Each phase of a 10 kV transformer has two windings in series round one limb; this is the outer one, with 318 turns at 16.5 V each and 67 A, at no more than 2.3 A/mm2, in oil at up to 100 C, and 600 are needed a year. From the limb's axis it starts at a radius of 202 mm and may reach 221 towards the next phase, within 700 of height, and at the back it passes over two bars that push its inner face out to 226 on a flat 90 wide. The conductor comes in at the bottom; at the front a line lead leaves at the top, 98 to one side of the middle, and six tap leads at 14, 42 and 70 to either side rise 258 from the axis to a switch, which joins any two neighbouring taps and so changes the turns in use in steps of 15.

At 67 A and 2.3 A/mm2 the conductor needs 29 mm2, so I wind copper strip of 10.4 x 2.8. Up to 65 turns fit in a layer 700 high, so 318 turns take five layers of about 64. With 0.8 of paper to each they build up 5 x 3.6 = 18, from 202 to 220. An odd number of layers also brings a strip that starts at the bottom out at the top, where the line lead is. Between two layers stand at most 2 x 64 x 16.5 V = 2.1 kV.

The pack follows the bars at the back with a bulge of 24.

The outermost layer is broken at mid-height by a gap of 24. Three taps lie above the break and three below, 15 turns apart. From one side to the other they come from below and above in turn, so any two neighbours close the circuit.

Taps and line end are the strip itself, folded out 30 for brazing. The taps slope up at 45 degrees and the line end at 30, toward their rising leads.

CAD program (OpenSCAD, mm):

```openscad
// HV outer winding. Half the turns, in five layers: the last is broken at mid-height, and has its six taps and its end at the top brought out as tails.

$fn = 360;
eps = 0.01;

COIL_H = 740;
DUCT = 5;
HV_MARGIN = 20;
HV_COIL_H = COIL_H - 2 * HV_MARGIN;
LV_OUTER = [153, 167];
HV_OUTER = [202, 220];
TAP_TURNS = 15;  // a tap is 2.5%
HV_STRIP = [10.4, 2.8];  // width and thickness
BAR_W = 80;
BAR_T = 12;
LEAD_PITCH = 28;
TAP_OFFSETS = [for (i = [0:5]) (i - 2.5) * LEAD_PITCH];
LINE_OFFSET = -3.5 * LEAD_PITCH;
TAP_BREAK = 24;
TURN_PITCH = HV_STRIP[0] + 0.2;
// the strip is folded out of the pack, far enough to braze a lead on
TAIL_L = 30;
TAP_SLOPE = 45;
LINE_SLOPE = 30;
TAP_ZS = [for (steps = [2, 1, 0], s = [-1, 1])
    HV_COIL_H / 2 + s * (TAP_BREAK / 2 + (steps * TAP_TURNS + 0.5) * TURN_PITCH)];

// The outline at that radius, which bulges toward -x over two LV bars.
module coil_plan(r) {
    former = LV_OUTER[1];
    reach = former + 2 * BAR_T;
    flat = BAR_W / 2 + DUCT;
    hull() {
        circle(r);
        for (s = [-1, 1])
            translate([-reach, s * flat])
                circle(r - former);
    }
}

module coil(radii, h) {
    linear_extrude(height = h)
        difference() {
            coil_plan(radii[1]);
            coil_plan(radii[0]);
        }
}

// A tail that leaves the outer pack at that place, rooted in the pack by the width of the strip.
module tail_at(dy, z, slope) {
    wide = HV_STRIP[0];
    thick = HV_STRIP[1];
    translate([sqrt(pow(HV_OUTER[1], 2) - pow(dy, 2)), dy, z])
        rotate([0, 90 - slope, 0])
            translate([-thick / 2, -wide / 2, -wide])
                cube([thick, wide, TAIL_L + wide]);
}

union() {
    difference() {
        coil(HV_OUTER, HV_COIL_H);
        translate([0, 0, (HV_COIL_H - TAP_BREAK) / 2])
            coil([HV_OUTER[1] - HV_STRIP[1], HV_OUTER[1] + HV_STRIP[1]], TAP_BREAK);
    }
    for (i = [0:5])
        tail_at(TAP_OFFSETS[i], TAP_ZS[i], TAP_SLOPE);
    tail_at(LINE_OFFSET, HV_COIL_H - TURN_PITCH / 2, LINE_SLOPE);
}
```
